- Upper half of the mount under a drone's nose, for a tilting camera and its servo. A cover closes it from below at z 19.
- Datum: x from the centre line, y forward, z up, in the body's coordinates.
- Deck above: underside at z 30.4, with 1.7 mm screw holes at (±20.5, 65) and (±8, 56.5), and 2.2 mm locating holes at (±14.5, 56.4).
- Cover below: held by 1.4 x 4 mm thread-forming screws, two driven from above into its bosses at (±23.5, 86.5) and one from below through it at (-10.6, 64.3). Its ribs bear the servo at z 15.9, and its post, up to z 22.6, keeps the spring's hook on.
- Tilt axis: y 83.6, z 19. Camera journals, 4.6 mm across, end at x ±20.4; the discs beside them end at x ±17.9.
- The camera sweeps 16.0 mm to the rear of its axis.
- Servo: x -5.5 to 10.5, y 58.4 to 64.6, z 15.9 to 29.3. Its link runs forward at x 13 to 16.
- Return spring: anchored at (-13.85, 57.6), z 23.2; pulls up to 0.46 N forward.
- Camera under 10 g; servo torque up to 7 mN m; crashes.
- 200,000 a year.

Everything is laid in from below, so the bracket is an open U whose joint lies in the tilt axis: the journals drop into half bearings and the cover completes them. PP takes knocks on the nose and runs well as a bearing. It is moulded with 0.75 mm walls.

The front wall of the crossbar stands at y 67.2, about 0.4 mm clear of the camera's sweep. The cheeks' inner faces at x ±18.2 leave 0.3 mm beside the discs. Thickened pads there give each journal about 2 mm of bearing, with a 4.8 mm bore.

The servo wedges between tapered ribs with a lead-in, so it needs no screws. Notches pass its link and the spring through the front wall and its lead through the rear. The spring hooks on a 1.4 mm post with a shoulder above the hook.

Two 2 mm pegs locate the bracket on the deck, and blind pilots in its roof take screws driven from above.

CAD program (FreeCAD, mm):

```python
"""Camera bracket."""

import math
import FreeCAD as App
import Part
from FreeCAD import Vector

WALL = 0.9
DRAFT, RIB_DRAFT, SHUT_OFF = 1.0, 0.6, 3.0  # the last where core and cavity meet in a notch
PILOT_D, PILOT_L, CLEAR_D, BOSS_D = 1.1, 4.2, 1.7, 3.2
WELL_D, WELL_BORE = 5.0, 3.2  # a sunk screw seat
DECK_TOP = 31.3
DECK_Z = DECK_TOP - WALL
BRACKET_SCREWS, BRACKET_PEG, PEG_D = [(20.5, 65), (8, 56.5)], (14.5, 56.4), 2.0
LEAD_NOTCH = (-9.5, -5.5)
TILT_Y = 83.6
TILT_Z = 19.0
JOURNAL_D = 4.6
JOURNAL_X = 20.4
CRANK_R = 5.9
CRANK_ANGLE = 135
LINK_X = (13.2, 14.8)
LINK_EYE_L = 2.8  # at the servo's end, where it guides the link
SPRING_D = 2.0
SPRING_POST, SPRING_POST_D = (-13.85, 57.6), 1.4
SERVO = (16.0, 6.2, 13.4)
SERVO_Y = 61.5
SERVO_X = 10.5
BRACKET = [(17.5, 54.2), (27.1, 67), (27.1, 86.3), (24.4, 90.4), (18.2, 90.4), (18.2, 67.2)]
BRACKET_WALL = 0.75
CHEEK_R, CHEEK_BEVEL, CHEEK_SCREW, BRACKET_COVER_SCREW = 6.0, 2.3, (23.5, 86.5), (-10.6, 64.3)


def tan(angle):
    return math.tan(math.radians(angle))


def polar(radius, angle):
    return radius * math.cos(math.radians(angle)), radius * math.sin(math.radians(angle))


def both(half):
    """A symmetric outline, anticlockwise, from its right half."""
    return [*half, *[(-x, y) for x, y in reversed(half) if x]]


def pairs(points):
    """Each point and, off the centre line, its mirror image."""
    return [(side * x, *rest) for x, *rest in points for side in (1, -1) if x or side > 0]


def oblong(x0, x1, y0, y1):
    (x0, x1), (y0, y1) = sorted((x0, x1)), sorted((y0, y1))
    return [(x0, y0), (x1, y0), (x1, y1), (x0, y1)]


def inset(points, by):
    """An anticlockwise outline with its edges moved inward, all alike or each by its own amount."""
    by = by if isinstance(by, list) else [by] * len(points)
    lines = []
    for a, b, amount in zip(points, [*points[1:], points[0]], by):
        length = math.dist(a, b)
        nx, ny = (a[1] - b[1]) / length, (b[0] - a[0]) / length
        lines.append((nx, ny, nx * a[0] + ny * a[1] + amount))
    return [((c * e - f * b) / (a * e - d * b), (a * f - d * c) / (a * e - d * b))
            for (a, b, c), (d, e, f) in zip([lines[-1], *lines], lines)]


def outline(points, z):
    """A closed outline at height z."""
    return Part.makePolygon([Vector(x, y, z) for x, y in [*points, points[0]]])


def prism(points, z0, z1, draft=DRAFT, wall=0.0):
    """An outline raised from z0 to z1, narrowing by the draft (widening if that is negative), less a wall."""
    drafts = draft if isinstance(draft, list) else [draft] * len(points)
    walls = [wall * math.hypot(1, tan(angle)) for angle in drafts]
    far = [w + abs(z1 - z0) * tan(angle) for w, angle in zip(walls, drafts)]
    return Part.makeLoft([outline(inset(points, walls), z0), outline(inset(points, far), z1)], True, True)


def post(x, y, d, z0, z1, draft=RIB_DRAFT):
    """A round boss or core pin of diameter d at z0, which narrows toward z1."""
    base, way, height = Vector(x, y, z0), Vector(0, 0, math.copysign(1, z1 - z0)), abs(z1 - z0)
    if not draft:
        return Part.makeCylinder(d / 2, height, base, way)
    return Part.makeCone(d / 2, d / 2 - height * tan(draft), height, base, way)


def rib(a, b, tip_z, root_z, thickness=WALL):
    """A rib from a to b, of that thickness at its tip and thicker toward its root."""
    a, b = Vector(*a), Vector(*b)
    along = (b - a).normalize()
    across = Vector(-along.y, along.x, 0) * (thickness / 2)
    corners = [a - across, b - across, b + across, a + across]
    return prism([(p.x, p.y) for p in corners], tip_z, root_z, -RIB_DRAFT)


def boss(x, y, tip_z, root_z, d=BOSS_D, depth=PILOT_L):
    """A screw boss with its pilot hole."""
    return post(x, y, d, tip_z, root_z, -RIB_DRAFT).cut(post(x, y, PILOT_D + 0.06, tip_z - 1, tip_z + depth, 0.55))


def well_bore(x, y, joint_z, mouth_z):
    """The sunk seat of a screw that passes a floor at joint_z."""
    seat = post(x, y, WELL_BORE, joint_z + WALL, mouth_z, -RIB_DRAFT)
    return seat.fuse(post(x, y, CLEAR_D, joint_z - 1, joint_z + 2, 0))


def sided(shape):
    """A right-hand feature and its left-hand twin."""
    return [shape, shape.mirror(Vector(0, 0, 0), Vector(1, 0, 0))]


SPRING_Z = TILT_Z + polar(CRANK_R, CRANK_ANGLE)[1]


def bracket_body(wall=0.0):
    """The upper half of the U that carries the camera, from its joint up; with a wall, the room inside."""
    radius, slope = CHEEK_R - wall, 11.5

    def at(y, z):
        return Vector(-30, y, z)

    def nose(angle):
        y, z = polar(radius, angle)
        return at(TILT_Y + y, TILT_Z + z)

    def edge(y):
        return TILT_Z + CHEEK_R + (TILT_Y - y) * tan(slope) - CHEEK_BEVEL - wall * 1.45

    roof = [at(71 - wall * 0.3, 27.7 - wall * 1.0), at(68 - wall * 0.4, DECK_Z - wall)]
    points = [nose(90 - slope), *roof, at(50, DECK_Z - wall), at(50, TILT_Z - 1), at(nose(0).y, TILT_Z - 1), nose(0)]
    arc = Part.Arc(nose(0), nose(45), nose(90 - slope)).toShape()
    side = Part.Wire([arc, *Part.makePolygon(points).Edges])
    body = prism(inset(both(BRACKET), -wall * tan(DRAFT)), TILT_Z - wall, DECK_Z + 1, DRAFT, wall)
    body = body.common(Part.Face(side).extrude(Vector(60, 0, 0)))
    x = BRACKET[1][0]
    bevel = []
    for y in (50, 92):
        corners = [Vector(x + 1, y, edge(y) - 1), Vector(x + 1, y, edge(y) + 9), Vector(x - 9, y, edge(y) + 9)]
        bevel.append(Part.makePolygon([*corners, corners[0]]))
    return body.cut(sided(Part.makeLoft(bevel, True, True)))


def bearing_pads(end):
    """Thickened inner walls, in which the journals run."""
    return sided(rib((BRACKET[4][0] + 1.0, TILT_Y - 3.6), (BRACKET[4][0] + 1.0, TILT_Y + 3.6), TILT_Z, end, 2.0))


def journal_bore():
    reach = JOURNAL_X + 0.3
    return Part.makeCylinder((JOURNAL_D + 0.2) / 2, 2 * reach, Vector(-reach, TILT_Y, TILT_Z), Vector(1, 0, 0))


def bracket_notches():
    """Ways for the tilt link and the spring through the front wall, and for the servo's lead through the rear wall."""
    spans = [(SERVO_X + 0.8, LINK_X[0] + LINK_EYE_L + 0.5), (SPRING_POST[0] - SPRING_D / 2 - 0.4, SPRING_POST[0] + SPRING_D / 2 + 0.4)]
    return [*(prism(oblong(*span, 65.5, 70), TILT_Z + CRANK_R + 2.2, TILT_Z - 1, [-DRAFT, -SHUT_OFF] * 2) for span in spans),
            prism(oblong(*LEAD_NOTCH, 40, 55.6), TILT_Z + 4, TILT_Z - 1, [-DRAFT, -SHUT_OFF] * 2)]


def servo_mouth(z):
    length, thickness, _ = SERVO
    return prism(oblong(SERVO_X - length, SERVO_X, SERVO_Y - thickness / 2, SERVO_Y + thickness / 2), z + 1.0, z - 0.1, -28)


def bracket_pilots():
    return [post(x, y, PILOT_D + 0.06, DECK_Z + 1, DECK_Z - PILOT_L + 0.4, 0.55) for x, y in pairs(BRACKET_SCREWS)]


length, thickness, _ = SERVO
fittings = [post(x, y, WELL_D, TILT_Z, DECK_Z, -RIB_DRAFT) for x, y in pairs([CHEEK_SCREW])]
fittings += [boss(*BRACKET_COVER_SCREW, TILT_Z, DECK_Z, depth=8), *bearing_pads(DECK_Z)]
fittings += [post(x, y, BOSS_D, DECK_Z - PILOT_L - BRACKET_WALL + 0.4, DECK_Z, -RIB_DRAFT) for x, y in pairs(BRACKET_SCREWS)]
fittings += [post(*SPRING_POST, SPRING_POST_D, SPRING_Z - 0.5, DECK_Z, -RIB_DRAFT), post(*SPRING_POST, SPRING_POST_D + 1.0, SPRING_Z + 0.5, DECK_Z, -RIB_DRAFT)]
# The servo's pocket: the case wedges between tapered ribs with a lead-in
for x in (SERVO_X - 5.4, SERVO_X - length + 3):
    for side in (1, -1):
        wedge = rib((x, SERVO_Y + side * (thickness / 2 + 0.07)), (x, SERVO_Y + side * 9), TILT_Z + 2, DECK_Z)
        fittings.append(wedge.cut(servo_mouth(TILT_Z + 2)))
for x in (SERVO_X + 0.7, SERVO_X - length - 0.7):
    fittings.append(rib((x, SERVO_Y - 2), (x, SERVO_Y + 2), DECK_Z - 3.4, DECK_Z, 1.2).cut(servo_mouth(DECK_Z - 3.4)))
room = bracket_body(BRACKET_WALL).cut(fittings)

bracket = bracket_body().cut(room)
bracket = bracket.fuse([post(x, y, PEG_D, DECK_Z - 0.4, DECK_TOP + 0.4, DRAFT) for x, y in pairs([BRACKET_PEG])])
bracket = bracket.cut([well_bore(x, y, TILT_Z, DECK_Z) for x, y in pairs([CHEEK_SCREW])])
bracket = bracket.cut([journal_bore(), *bracket_notches(), *bracket_pilots()])

result = bracket.removeSplitter()
Part.show(result)
```
